- Moving table of a ball screw slide; 3,000 a year. Carries 70 kg flat or 35 kg upright, dowelled and screwed on top.
- Datum: mid-length, centre line, tops of the guide blocks z = 0; +x to the motor.
- Two blocks at y = ±38, 34 wide, M4 threads on 26 × 26, seals ending at x = ±30.25. One block's flank must square the table.
- Ball nut, entering from +x: axis z = −3, body 28 × 40, flange 48 with 40 over flats, four M5 at 45° on a 38 circle, reaching 9 deep. It needs 0.25 float a side.
- Buffers 16 across at y = ±34, z = −2. At the −x end they must meet the table at x = −35, ahead of the seals.
- Bed below at z = −27.
- An optional cover sheet passes at z = 19, edges turned down at y = ±44.5 to z = 14.
- Sensor flag on either side, M3.

Pads, cover channels and nut housing all run lengthwise, so one 6063-T6 extrusion gives the whole section. It is sawn, milled, bored and anodised.

The table is 60 × 120. Two pads 24 high carry the load, with four M5 threads and two 6 mm dowel holes. The middle is only 17 high, so the cover passes 2 above it, and channels down to 12.5 take its edges.

The nut housing hangs between the blocks down to z = −22. Its +y flank, at 21, bears on one block; the other flank is cut back 0.4 so the two can't fight. The seat is 28.5 for the 28 body, which gives the float.

On the motor side a pad 1.5 proud holds the flange 1.25 clear of the seals. At the far side two pads stand 5 proud and meet the buffers first.

Eight M4 screws hold the blocks, all with sunk heads.

The model, in CadQuery:

```python
"""Carriage."""

import math
import cadquery as cq

PITCH = {2: 0.4, 3: 0.5, 4: 0.7, 5: 0.8, 6: 1.0}
CLEARANCE = {3: 3.4, 4: 4.5, 5: 5.5}
COUNTERBORE = {3: 6, 4: 8, 5: 9}
RUN_OUT = 2.5  # pitches of tap drill under a blind thread
LEAD_IN = 0.5  # chamfer at seats, pilots and shaft ends
EDGE = 0.4  # edge break
REAM_STOCK, REAM_RUN_OUT = 0.2, 0.6  # a reamed hole is drilled so much smaller and deeper
SEAT_Z = 11  # rail seats
AXIS_Z = 36  # ball screw
RAIL_Y = 38
SIDES = (-1, 1)
BLOCK_W = 34
BLOCK_H = 28
BLOCK_HOLES = 26
BUMPER_Y = 34
TABLE_L, TABLE_W = 60, 120
TABLE_Z = SEAT_Z + BLOCK_H
PAD_H, DECK_H = 24, 17
LIP_Y, LIP_H, DECK_Y = 43, 3, 41
CHANNEL_Y, CHANNEL_Z, CHANNEL_SLOPE = 46, 12.5, 2
NUT_Z = AXIS_Z - TABLE_Z
HOUSING_Y, HOUSING_DROP, HOUSING_CORNER = RAIL_Y - BLOCK_W / 2, 19, 2  # the +Y flank is the datum edge, and bears on its block
HOUSING_PLAY = 0.4  # to the other block
FLANGE_PAD, FLANGE_PAD_HALF = 1.5, 18  # holds the nut's flange clear of the blocks' seals
STOP_PAD, STOP_PAD_Y, STOP_PAD_W, STOP_PAD_H = 5, BUMPER_Y, 18, 9  # two pads meet the short bumpers ahead of the seals
PAD_SCREW_Y, DECK_SCREW_Y = RAIL_Y + BLOCK_HOLES / 2, RAIL_Y - BLOCK_HOLES / 2
PAD_GRIP, DECK_GRIP = 17.5, 11.5  # metal under the screw heads
PAYLOAD_X, PAYLOAD_Y, PAYLOAD_THREAD = 20.5, 53, 10
DOWEL_D, DOWEL_DEPTH = 6, 6
FLAG_PITCH, FLAG_Z, FLAG_THREAD = 7, 12.5, 5  # M3 for a sensor flag
FRONT_HOLE_Y, FRONT_HOLE_Z, FRONT_THREAD = 54, 5, 7
NUT_D = 28
NUT_FLOAT = 0.5  # as much as its flange holes give: the nut centres on the screw before it is tightened
NUT_SEAT_D = NUT_D + NUT_FLOAT
FLANGE_CIRCLE = 38
NUT_SCREW_ANGLES, NUT_THREAD = (45, 135, 225, 315), 11
NUT_SCREWS = [(FLANGE_CIRCLE / 2 * math.cos(math.radians(a)), FLANGE_CIRCLE / 2 * math.sin(math.radians(a))) for a in NUT_SCREW_ANGLES]


def hole(part, face, points, diameter, depth):
    return part.copyWorkplane(face).pushPoints(points).hole(diameter, depth)


def seat(part, face, points, diameter, depth, lead_in=LEAD_IN):
    """A bore with a chamfered mouth."""
    return part.copyWorkplane(face).pushPoints(points).cskHole(diameter, diameter + 2 * lead_in, 90, depth)


def tapped_hole(part, face, points, size, depth):
    part = seat(part, face, points, size, depth, EDGE / 2)
    return hole(part, face, points, size - PITCH[size], depth + RUN_OUT * PITCH[size])


def dowel_hole(part, face, points, diameter, depth):
    """Blind and reamed."""
    part = seat(part, face, points, diameter, depth, EDGE)
    return hole(part, face, points, round(diameter - REAM_STOCK, 1), depth + REAM_RUN_OUT)


def screw_hole(part, face, points, size, depth, head_depth):
    return part.copyWorkplane(face).pushPoints(points).cboreHole(CLEARANCE[size], COUNTERBORE[size], head_depth, depth)


def both_sides(half):
    """A whole outline from its +Y half."""
    return half + [(-y, z) for y, z in reversed(half)]


def carriage_outline():
    """The extruded section, with channels for the edges of an optional cover."""
    half, foot, lip = TABLE_W / 2, NUT_Z - HOUSING_DROP, PAD_H - LIP_H
    return both_sides([
        (HOUSING_Y - HOUSING_CORNER, foot), (HOUSING_Y, foot + HOUSING_CORNER), (HOUSING_Y, 0),
        (half - LEAD_IN, 0), (half, LEAD_IN), (half, PAD_H - LEAD_IN), (half - LEAD_IN, PAD_H),
        (LIP_Y + LEAD_IN, PAD_H), (LIP_Y, PAD_H - LEAD_IN), (LIP_Y, lip), (CHANNEL_Y, lip - CHANNEL_SLOPE),
        (CHANNEL_Y, CHANNEL_Z), (LIP_Y, CHANNEL_Z), (LIP_Y, DECK_H - CHANNEL_SLOPE), (DECK_Y, DECK_H)])


def four(x, y):
    return [(s * x, t * y) for s in SIDES for t in SIDES]


PAD_SCREWS, DECK_SCREWS = four(BLOCK_HOLES / 2, PAD_SCREW_Y), four(BLOCK_HOLES / 2, DECK_SCREW_Y)
PAYLOAD_HOLES, DOWEL_HOLES = four(PAYLOAD_X, PAYLOAD_Y), [(0, s * PAYLOAD_Y) for s in SIDES]

end, flange, foot = TABLE_L / 2, TABLE_L / 2 + FLANGE_PAD, NUT_Z - HOUSING_DROP

carriage = cq.Workplane("YZ").polyline(carriage_outline()).close().extrude(end, both=True)
carriage = carriage.cut(
    cq.Workplane("XY")
    .box(TABLE_L, HOUSING_PLAY, -foot, centered=(True, False, False))
    .translate((0, -HOUSING_Y, foot))
)
carriage = carriage.union(
    cq.Workplane("XY")
    .box(FLANGE_PAD, 2 * FLANGE_PAD_HALF, HOUSING_DROP + FLANGE_PAD_HALF, centered=(False, True, False))
    .translate((end, 0, foot))
)
for side in SIDES:
    carriage = carriage.union(
        cq.Workplane("XY")
        .box(STOP_PAD, STOP_PAD_W, STOP_PAD_H, centered=(False, True, False))
        .translate((-end - STOP_PAD, side * STOP_PAD_Y, 0))
    )

nut_face = cq.Workplane("YZ", origin=(flange, 0, NUT_Z))
front = cq.Workplane("YZ", origin=(end, 0, 0))
pad = cq.Workplane("XY", origin=(0, 0, PAD_H))
deck = cq.Workplane("XY", origin=(0, 0, DECK_H))

carriage = seat(carriage, nut_face, [(0, 0)], NUT_SEAT_D, TABLE_L + FLANGE_PAD)  # clears the 28 body of the SFU1605 nut
carriage = tapped_hole(carriage, nut_face, NUT_SCREWS, 5, NUT_THREAD)
carriage = tapped_hole(carriage, front, [(FRONT_HOLE_Y, FRONT_HOLE_Z)], 4, FRONT_THREAD)
carriage = screw_hole(carriage, pad, PAD_SCREWS, 4, PAD_H, PAD_H - PAD_GRIP)
carriage = screw_hole(carriage, deck, DECK_SCREWS, 4, DECK_H, DECK_H - DECK_GRIP)
carriage = tapped_hole(carriage, pad, PAYLOAD_HOLES, 5, PAYLOAD_THREAD)
carriage = dowel_hole(carriage, pad, DOWEL_HOLES, DOWEL_D, DOWEL_DEPTH)  # H7 for ISO 2338 dowels
for side in SIDES:
    edge = cq.Workplane(cq.Plane(origin=(0, side * TABLE_W / 2, FLAG_Z), xDir=(1, 0, 0), normal=(0, side, 0)))
    carriage = tapped_hole(carriage, edge, [(s * FLAG_PITCH / 2, 0) for s in SIDES], 3, FLAG_THREAD)

result = carriage
```
